- Job: one side of the tyre on a free-rolling toy wheel. Two meet at the wheel's middle plane, which is the datum.
- Axle height: 20 mm above the floor.
- Rim: 28.6 mm across at its tabs, where it is widest. It too is split at the datum, and its halves are pressed together once each has its tyre half on. Each half carries three tabs, 120 degrees apart, each 8.6 mm wide, reaching a radius of 16.2 mm and lying from 3 to 4.3 mm out from the datum. They must hold the tyre sideways and keep it from turning on the rim.
- Room: frames stand 5.1 mm to either side of the datum, and a mudguard begins at a radius of 22.4 mm.
- Load: at most the toy's whole weight, 1.2 N, on one wheel. No drive or braking.
- Fitted by hand, without glue.
- Dry floors; 400,000 a year.

The wheel isn't driven, so its tyre needs no rubber grip. ABS is stiff enough to be trapped by the tabs. Splitting the tyre at the middle of its tread lets each half leave a plain injection mould and slide onto its half of the rim from the middle plane, until it meets the tabs.

The outside diameter is 40 mm, from the axle height. Each half is 4.2 mm wide, which leaves 0.9 mm to the frame, and its outer shoulder is rounded almost across the full width. The bore widens outward by 1 degree of draft, and clears the rim by 0.17 mm all round at the tabs, where the rim is widest.

Three notches, 8.8 mm wide, take the tabs with 0.1 mm at each side, so they both key and trap the ring. The notches begin 3 mm from the middle plane. A ring-shaped hollow behind the tread thins the section; it stops at 2 mm and so leaves 1 mm of material under each tab.

The model, in build123d:

```python
"""Tyre half."""

from math import atan2, cos, radians, tan
from build123d import *

DRAFT = tan(radians(1))
SIDE = Plane.YZ
TYRE_D, TYRE_HALF, TYRE_HOLLOW = 40, 4.2, 2
RIM_D = 28.6
SPOKES = 3
TAB_W = 8.6
TAB_R = 16.2
TAB_FROM = 3


def outline(corners, inset=0.0, r=0.0):
    """A sketch through corners (a, b) or (a, b, radius), drawn in by inset."""
    points = [Vector(c[0], c[1]) for c in corners]
    rings = list(zip(points[-1:] + points[:-1], points, points[1:] + points[:1]))
    way = 1 if sum(p.cross(q).Z for _, p, q in rings) > 0 else -1
    path = []
    for corner, (before, p, after) in zip(corners, rings):
        a, b = (p - before).normalized(), (after - p).normalized()
        half = atan2(a.cross(b).Z, a.dot(b)) / 2
        left, hand = Vector(-(a + b).Y, (a + b).X).normalized(), 1 if half > 0 else -1
        p += left * (way * inset / cos(half))
        radius = corner[2] if len(corner) > 2 else r
        if radius:
            radius = max(radius - inset * way * hand, 0.1)
            run = radius * tan(abs(half))
            path.append((p - a * run, p + left * (hand * radius * (1 / cos(half) - 1)), p + b * run))
        else:
            path.append((p,))
    edges = []
    for here, following in zip(path, path[1:] + path[:1]):
        if len(here) == 3:
            edges.append(Edge.make_three_point_arc(*here))
        edges.append(Edge.make_line(here[-1], following[0]))
    return Face(Wire(edges))


def prism(plane, sketch, start, end, mode=Mode.ADD):
    extrude(plane.offset(start) * sketch, end - start, dir=plane.z_dir, mode=mode)


CUT = Mode.SUBTRACT


def spoke_planes():
    return [Plane(Rot(360 * k / SPOKES, 0, 0) * SIDE.location) for k in range(SPOKES)]


inner, outer = RIM_D / 2 + 0.12, TYRE_D / 2
with BuildPart() as tyre:
    section = outline([(0, inner), (TYRE_HALF, inner + TYRE_HALF * DRAFT, 0.9), (TYRE_HALF, outer - 0.05, TYRE_HALF - 0.2), (0, outer)])
    revolve(section, Axis.X)
    revolve(outline([(0, inner + 1.3), (TYRE_HOLLOW, inner + 1.4), (TYRE_HOLLOW, outer - 2), (0, outer - 1.5)]), Axis.X, mode=CUT)
    for plane in spoke_planes():  # the wheel's tabs key and trap it
        half = TAB_W / 2 + 0.1
        prism(plane, outline([(inner - 2, -half), (TAB_R - 0.6, -half), (TAB_R + 0.75, 0, 14), (TAB_R - 0.6, half), (inner - 2, half)]), TAB_FROM, TYRE_HALF + 1, CUT)

result = tyre.part
```
